Needed: 400 rear shields a year for a servo motor. Each carries the rear bearing, the resolver and the electrical connections. Datum: the housing's rear face, rearward positive. Angles run anticlockwise from the right, seen from the rear.

- Housing: mouth 170 +0.03, 166 x 2 O-ring, four M6 holes on a 186 circle, 7.5° before each diagonal.
- Bearing 62 x 16 from -28 to -12, loaded with 400 N. It must slide lengthwise but not creep round. Springs and shim behind it take 4.5 mm.
- End winding: ends at -18, 106 mm inside. Its leads come through at 220° and 320° on a 130 circle.
- Resolver: rim 58 x 3 from 2 to 5, turned for alignment, then held by three M4 clamps on a 66 circle.
- Two connectors on a top flat 95 from the axis, at 22, 16 either side: 20 mm openings, M2.5 screws on a 19.8 square.
- Cover: at 37, spigot 169.95 x 6, M5 screws on a 186 circle, 7.5° after each diagonal.
- Terminals 17.5 high on the floor, their middle 57 left of the axis: two M3 screws 12.5 apart, side by side.
- Two sockets on the floor, for resolver and thermistors: an M3 screw each, 42 and 64 right of the axis and 0.5 below it.
- Earth lug on the floor: M4 screw, 12 right of the axis and 48 above it.
- Two spare M4 holes in the top flat, at 5, 27.5 either side.

I make it a bowl with a bearing boss reaching forward through the end winding, sand cast in A356, then turned and milled.

The boss is 84 mm outside, 11 mm clear of the winding. Its seat is 62.02, so the bearing slides as shaft and housing grow apart. A groove of 65.5 mm in that seat takes an O-ring, which keeps the ring centred and stops it creeping.

The floor is 12.8 mm thick where it is turned, enough for blind M4 and M3 holes with 8.5 mm of thread, so no screw reaches the winding. The turned face lies at 4.8, just below the resolver's rim at 5; the clamps therefore press on the rim. Two 20 mm windows pass the leads.

The room inside widens with 2° of draft to 165 mm. Behind it the cover's seat is 170 mm, which still leaves 10 mm under the top flat for the rearmost connector threads. Outside it is 190 square, turned to 202 at the corners.

The model, in CadQuery:

```python
"""Rear shield."""

import math
import cadquery as cq

FRAME = 190  # across the flats of flange, housing and rear shield
FLANGE_T = 12.5
DIAGONALS = [45, 135, 225, 315]
LEAD_IN = 1
EDGE_BREAK = 0.5
PITCH = {2.5: 0.45, 3: 0.5, 4: 0.7, 5: 0.8, 6: 1, 12: 1.75}
CLEARANCE = {3: 3.4, 4: 4.5, 5: 5.5, 6: 6.6}
COUNTERBORE = {4: 8.4, 5: 9.5, 6: 11}
DRILL_POINT = 0.3  # height of a 118 degree point over the drill's diameter
STATOR_D = 170
SPIGOT_D, SPIGOT_L = STATOR_D - 0.05, 8
O_GROOVE_D, O_GROOVE_W, O_GROOVE_AT = 166.7, 2.65, 1.5
DRAFT, CAST_R = 2, 3
HOUSING_L = 239.5
REAR_RELIEF_D = 202
REAR_BEARING = (30, 62, 16)  # 6206
REAR_BEARING_Z, REAR_SEAT_D = 224, 62.02  # the outer ring slides in its seat
SEAT_GROOVE_D = 65.5  # an O-ring in that seat keeps the ring centred and from creeping when the shield is hot
REAR_L = 37
REAR_BOSS_D, REAR_THROAT_D = 84, 44
REAR_FLOOR, REAR_PAD, REAR_PAD_D, REAR_ROOM_D = 7, 5, 156, 165  # the floor as cast; the rear of the resolver's rim, with the floor turned RESOLVER_NIP below it
REAR_SCREW_CIRCLE, REAR_SCREW_SPREAD, REAR_SCREW_SINK = 186, 7.5, 9
COVER_SPIGOT_L = 6
COVER_THREAD = 10
WINDOW_D, WINDOW_CIRCLE, PHASE_WINDOW, SENSOR_WINDOW = 20, 130, 220, 320
EARTH_AT = (12, 48)
FLOOR_THREAD = 8.5
PHASE_STRIP_AT, SOCKETS_AT = (-57, 0), {6: (52, 8), 2: (71, 8)}  # the sockets by their poles: resolver, thermistors
SOCKET_PITCH = 3
SOCKET_L = 17
SOCKET_WALL = 1
SOCKET_FOOT = (7, 2.5)
WAVE_T = 0.7
WAVE_H = 2.8
WAVE_WASHERS = 2
SHIM = (50, 62, 1)  # DIN 988, between the wave washers and the aluminium
SPARE_HOLE_X, SPARE_HOLE_Z, SPARE_THREAD = 27.5, 5, 7
RESOLVER_RIM_D, RESOLVER_RIM_T, RESOLVER_NIP = 58, 3, 0.2
RESOLVER_SCREW_CIRCLE, RESOLVER_SCREW_ANGLES = 66, [30, 150, 270]
CONNECTOR_X, CONNECTOR_Z = 16, 22
CONNECTOR_PITCH = 19.8
CONNECTOR_HOLE, CONNECTOR_HOLE_L, CONNECTOR_THREAD = 20, 28, 5.5
PHASE_STRIP_PITCH = 12.5
REAR_Z = FLANGE_T + HOUSING_L
WAVE_Z = REAR_BEARING_Z + REAR_BEARING[2]
WAVE_ROOM = WAVE_H + (WAVE_WASHERS - 1) * WAVE_T
SEAT_RING_Z = REAR_BEARING_Z + REAR_BEARING[2] / 2


def polar(diameter, angle):
    return diameter / 2 * math.cos(math.radians(angle)), diameter / 2 * math.sin(math.radians(angle))


def grid(along_x, along_y):
    return [(i * along_x / 2, j * along_y / 2) for i, j in ((-1, -1), (1, -1), (1, 1), (-1, 1))]


REAR_SCREWS = [polar(REAR_SCREW_CIRCLE, a - REAR_SCREW_SPREAD) for a in DIAGONALS]
COVER_SCREWS = [polar(REAR_SCREW_CIRCLE, a + REAR_SCREW_SPREAD) for a in DIAGONALS]
RESOLVER_SCREWS = [polar(RESOLVER_SCREW_CIRCLE, a) for a in RESOLVER_SCREW_ANGLES]
WINDOWS = [polar(WINDOW_CIRCLE, a) for a in (PHASE_WINDOW, SENSOR_WINDOW)]
PHASE_STRIP_SCREWS = [(PHASE_STRIP_AT[0] + side * PHASE_STRIP_PITCH / 2, PHASE_STRIP_AT[1]) for side in (-1, 1)]
SOCKET_W = {poles: (poles / 2 + 1) * SOCKET_PITCH + SOCKET_WALL for poles in SOCKETS_AT}
SOCKET_SCREWS = [(x - (SOCKET_W[poles] + SOCKET_FOOT[0]) / 2, y - SOCKET_L / 2) for poles, (x, y) in SOCKETS_AT.items()]
FLOOR_HOLES = {4: RESOLVER_SCREWS + [EARTH_AT], 3: PHASE_STRIP_SCREWS + SOCKET_SCREWS}
CONNECTORS = [(side * CONNECTOR_X, CONNECTOR_Z) for side in (-1, 1)]  # x and z on the shield's top flat: power, signal
CONNECTOR_SCREWS = [(x + dx, z + dz) for x, z in CONNECTORS for dx, dz in grid(CONNECTOR_PITCH, CONNECTOR_PITCH)]
SPARE_HOLES = [(side * SPARE_HOLE_X, SPARE_HOLE_Z) for side in (-1, 1)]


def half_section(points):
    """Half the section of a round piece, as (radius, z)."""
    return cq.Workplane("XZ").polyline(points).close()


def drill_depth(d, thread):
    return thread + 2 * PITCH[d]


def tapped_hole(d, thread):
    """A blind tapped hole that runs from z = 0 downward."""
    core, depth = round(d - PITCH[d], 1), drill_depth(d, thread)
    section = half_section([(0, 0), (d / 2, 0), (d / 2, -thread), (core / 2, -thread), (core / 2, -depth), (0, -depth - DRILL_POINT * core)])
    return section.revolve(360, (0, 0), (0, 1)).val()


def tapped_holes(places, d, thread):
    """A tapped hole at each point of a workplane."""
    hole = tapped_hole(d, thread)
    return places.eachpoint(lambda place: hole.moved(place), True)


def on_level(z, spots):
    """Places at height z, as (x, y)."""
    return cq.Workplane("XY", origin=(0, 0, z)).pushPoints(spots)


def on_flat(spots):
    """Places on the top flat, as (x, z), the workplane's normal pointing outward."""
    flat = cq.Plane(origin=(0, FRAME / 2, 0), xDir=(1, 0, 0), normal=(0, 1, 0))
    return cq.Workplane(flat).pushPoints([(x, -z) for x, z in spots])


def spigot(z, way, length):
    """A spigot's outline from its root at z to its end."""
    r, groove = SPIGOT_D / 2, O_GROOVE_D / 2
    steps = [(r, 0), (r, O_GROOVE_AT), (groove, O_GROOVE_AT), (groove, O_GROOVE_AT + O_GROOVE_W), (r, O_GROOVE_AT + O_GROOVE_W), (r, length - LEAD_IN), (r - EDGE_BREAK, length)]
    return [(radius, z + way * along) for radius, along in steps]


REAR_BOSS_END = REAR_BEARING_Z - REAR_Z
WAVE_SEAT = WAVE_Z + WAVE_ROOM + SHIM[2] - REAR_Z
PAD_FACE = REAR_PAD - RESOLVER_NIP
REAR_BOSS = [(REAR_BOSS_D / 2, -SPIGOT_L), (REAR_BOSS_D / 2, REAR_BOSS_END + EDGE_BREAK), (REAR_BOSS_D / 2 - EDGE_BREAK, REAR_BOSS_END)]
SEAT_GROOVE_Z = [SEAT_RING_Z - REAR_Z + side * O_GROOVE_W / 2 for side in (-1, 1)]
SEAT_GROOVE = [(REAR_SEAT_D / 2, SEAT_GROOVE_Z[0]), *[(SEAT_GROOVE_D / 2, z) for z in SEAT_GROOVE_Z], (REAR_SEAT_D / 2, SEAT_GROOVE_Z[1])]
REAR_SEAT = [(REAR_SEAT_D / 2 + EDGE_BREAK, REAR_BOSS_END), (REAR_SEAT_D / 2, REAR_BOSS_END + LEAD_IN), (REAR_SEAT_D / 2, WAVE_SEAT), (REAR_THROAT_D / 2, WAVE_SEAT), (REAR_THROAT_D / 2, REAR_PAD - RESOLVER_RIM_T)]
RESOLVER_SEAT = [(REAR_PAD_D / 2, PAD_FACE), (RESOLVER_RIM_D / 2 + EDGE_BREAK, PAD_FACE), (RESOLVER_RIM_D / 2, PAD_FACE - EDGE_BREAK), (RESOLVER_RIM_D / 2, REAR_PAD - RESOLVER_RIM_T)]
COVER_SEAT = [(STATOR_D / 2 + EDGE_BREAK, REAR_L), (STATOR_D / 2, REAR_L - LEAD_IN), (STATOR_D / 2, REAR_L - COVER_SPIGOT_L - EDGE_BREAK)]


def rear_room(top):
    """The cast hollow of the rear shield up to z = top."""
    slope = math.tan(math.radians(DRAFT))
    room = cq.Solid.makeCone(
        REAR_ROOM_D / 2 - (REAR_L - REAR_FLOOR) * slope,
        REAR_ROOM_D / 2 + (top - REAR_L) * slope,
        top - REAR_FLOOR,
        pnt=cq.Vector(0, 0, REAR_FLOOR),
    )
    return cq.Workplane(obj=room).edges("<Z").fillet(CAST_R)


inside = REAR_SEAT[:2] + SEAT_GROOVE + REAR_SEAT[2:] + RESOLVER_SEAT[::-1] + [(REAR_PAD_D / 2, COVER_SEAT[-1][1])] + COVER_SEAT[::-1]
outline = [(REAR_RELIEF_D / 2, REAR_L), (REAR_RELIEF_D / 2, 0)] + spigot(0, -1, SPIGOT_L) + REAR_BOSS + inside
shield = (
    half_section(outline)
    .revolve(360, (0, 0), (0, 1))
    .intersect(cq.Workplane("XY").box(FRAME, FRAME, 4 * REAR_L))
    .cut(rear_room(REAR_L))
)
shield = (
    shield.copyWorkplane(cq.Workplane("XY", origin=(0, 0, REAR_L)))
    .pushPoints(REAR_SCREWS)
    .cboreHole(CLEARANCE[6], COUNTERBORE[6], REAR_SCREW_SINK)
)
shield = shield.cut(tapped_holes(on_level(REAR_L, COVER_SCREWS), 5, COVER_THREAD))
for size, spots in FLOOR_HOLES.items():
    shield = shield.cut(tapped_holes(on_level(PAD_FACE, spots), size, FLOOR_THREAD))
shield = shield.cut(on_level(0, WINDOWS).circle(WINDOW_D / 2).extrude(SPIGOT_L, both=True))  # for the winding's leads
shield = shield.cut(on_flat(CONNECTORS).circle(CONNECTOR_HOLE / 2).extrude(-CONNECTOR_HOLE_L))
shield = shield.cut(tapped_holes(on_flat(CONNECTOR_SCREWS), 2.5, CONNECTOR_THREAD))
shield = shield.cut(tapped_holes(on_flat(SPARE_HOLES), 4, SPARE_THREAD))

result = shield
```
